- Keeps a sliding carriage from rotating about its main shaft. The rod moves with the carriage, parallel to the shaft and 22.7 mm from it.
- In the carriage: a reamed 8 mm hole, 12 mm deep.
- In the fixed frame plate: a PTFE-lined dry bush, 8 mm bore, 10 mm long. With the carriage at its far end, the bush's outer end is 101.2 mm from the carriage's face.
- Stroke: 62 mm toward the bush, by hand.
- The main shaft does the precise guiding; this rod must not fight it.
- Side load about 25 N, greatest at mid-stroke.
- No lubrication, some dust and damp. 1,000 a year.

Two guides on one carriage jam if both fit closely, so this one is loose: 7.92 mm in an 8 mm bush. That still holds the carriage upright within a fraction of a degree at 22.7 mm from the shaft.

The last 12 mm is 8.03 mm thick and is pressed into the carriage, which needs no screw. The length is 101.2 + 12 = 113.2 mm, so the rod still fills the bush at the far end of the stroke.

At mid-stroke the bush's middle is about 65 mm from the carriage. 25 N × 65 mm on a 7.92 mm rod gives 33 MPa and about 0.06 mm of bend.

It is 303 bar, faced, chamfered and ground centreless to both diameters. Stainless keeps rust out of the dry lining, and the 0.8 mm chamfer leads into the bush.

CAD program (FreeCAD, mm):

```python
"""Steady rod."""

import FreeCAD as App
import Part
from FreeCAD import Vector

ROD_FIT = 0.03  # the rod is this much over size where it is pressed in
STEADY_FIT = 0.08  # and this much under size where it runs
LEAD_IN = 0.8
CHEEK_X = 59
SHAFT_STEP = 148
STEADY_D = 8
STEADY_GRIP = 12
ARM_W = 12
CARRIAGE_X = SHAFT_STEP + ARM_W + 0.2
STEADY_L = CARRIAGE_X + STEADY_GRIP - CHEEK_X

d = STEADY_D
length = STEADY_L
grip = STEADY_GRIP
play = STEADY_FIT

run, tight = (d - play) / 2, (d + ROD_FIT) / 2
rod = Part.makeCone(run - LEAD_IN, run, LEAD_IN).multiFuse([
    Part.makeCylinder(run, length - grip - LEAD_IN, Vector(0, 0, LEAD_IN)),
    Part.makeCylinder(tight, grip - LEAD_IN, Vector(0, 0, length - grip)),
    Part.makeCone(tight, tight - LEAD_IN / 2, LEAD_IN, Vector(0, 0, length - LEAD_IN)),
])

result = rod.removeSplitter()
Part.show(result)
```
